Owners take the dust and water container out of a robot vacuum with one hand. One finger should release it and draw it out; pushed back in, it must lock by itself.

Datum: axis of the latch's spring; x is the way out; z = 0 where the spring's top bears at rest.

- Pocket in the container: x ±6.8, y ±12, open to a finger on its +x side over y ±9.5 from z = -2 up. The wall left round this opening takes the finger's pull from the latch.
- Spring: 3.8 mm inside, pushing up with 2.3 N, and 3.6 N at 3.5 mm of travel. A fixed stop 3.4 across stands on the axis with its top at z = -7.5.
- A cover holds the part down at z = 21.7. Its slot spans x = -1.7 to 2.2, y ±7.3.
- The robot's catch: front face at x = 2.2, lower edge at z = 24. Room above the cover up to z = 27.
- The hand may pull with 20 N.
- Dust and splashes, several uses a week. 50,000 a year.

One finger has to press and pull, so the latch is a C, open toward the hand. The finger goes into a space 17 mm high, presses the floor down and hooks behind a lip 2.5 mm tall. At 20 N the lip's root sees 20 x 2.5 / 12.7 mm³ = 4 MPa.

The barb rises through the cover to z = 26.8, which puts 2.8 mm behind the catch. The travel of 3.5 clears it with 0.7 to spare. Its inner side slopes, so the catch pushes it down as the container goes in; its outer side is upright and holds.

A peg 3.4 mm across and 4 long centres the spring. It also ends the stroke, by meeting the stop after 3.5 mm.

Acetal slides in the pocket without grease and does not mind water. The body has 0.2 mm of room all round. The mould parts down the middle, so both sides taper by half a degree and the C needs no slide.

The model, in build123d:

```python
"""Latch. A finger presses it down, hooks behind its lip and draws the container out.

It is drawn in the robot's coordinates: the brief's datum lies at x = 149.8, y = 0, z = 68.
"""

from build123d import *

DRAFT = 0.6
BAY_TOP = 92
BIN_TOP = 91.5
LATCH_X = (143, 156.6)
LATCH_Y = 12
LATCH_Z = 68
BARB_X = 151.8
BARB_TOP = 94.8
LEFT, RIGHT = -1, 1
SIDES = (LEFT, RIGHT)


def outline(*corners):
    """A polygon; a third number rounds that corner."""
    with BuildSketch() as sketch:
        Polygon(*[c[:2] for c in corners], align=None)
        for x, y, radius in (c for c in corners if len(c) > 2):
            fillet(sketch.vertices().sort_by_distance((x, y, 0))[0], radius)
    return sketch.face()


def disc(d, at=(0, 0)):
    with BuildSketch() as sketch:
        with Locations(at[:2]):
            Circle(d / 2)
    return sketch.face()


def prism(face, z0, z1, draft=DRAFT):
    """An extrusion from z0 to z1 that narrows by its draft on the way."""
    solid = Solid.extrude(Pos(0, 0, z0) * face, (0, 0, z1 - z0))
    sides = [f for f in solid.faces() if abs(f.normal_at().Z) < 0.5]
    return solid.draft(sides, Plane((0, 0, z0), z_dir=(0, 0, z1 - z0)), draft) if draft else solid


def across(face, y0, y1, draft=0):
    """The same along y, for a sketch in x and z."""
    return prism(face, -y0, -y1, draft).rotate(Axis.X, 90)


def pad(faces, z0, z1, draft=DRAFT, mode=Mode.ADD):
    add([prism(f, z0, z1, draft) for f in (faces if isinstance(faces, list) else [faces])], mode=mode)


x0, x1, y, top = LATCH_X[0] + 0.2, LATCH_X[1] - 0.2, LATCH_Y - 0.2, BIN_TOP - 1.8
floor, lip = LATCH_Z + 2.2, LATCH_Z + 4.7
section = outline((x0, LATCH_Z), (x1, LATCH_Z), (x1, lip), (x1 - 1.8, lip), (x1 - 1.8, floor), (x0 + 2.4, floor, 2), (x0 + 2.4, top - 2.2, 2), (x1, top - 2.2), (x1, top), (x0, top))
barb = outline((BARB_X - 3.4, top - 1), (BARB_X - 3.4, BAY_TOP - 0.3), (BARB_X - 0.6, BARB_TOP), (BARB_X, BARB_TOP), (BARB_X, top - 1))
with BuildPart() as latch:
    add([across(face, 0, side * half, 0.5) for face, half in ((section, y), (barb, 7)) for side in SIDES])
    pad(disc(3.4, ((x0 + x1) / 2, 0)), LATCH_Z + 0.5, LATCH_Z - 4, 0)

result = latch.part
```
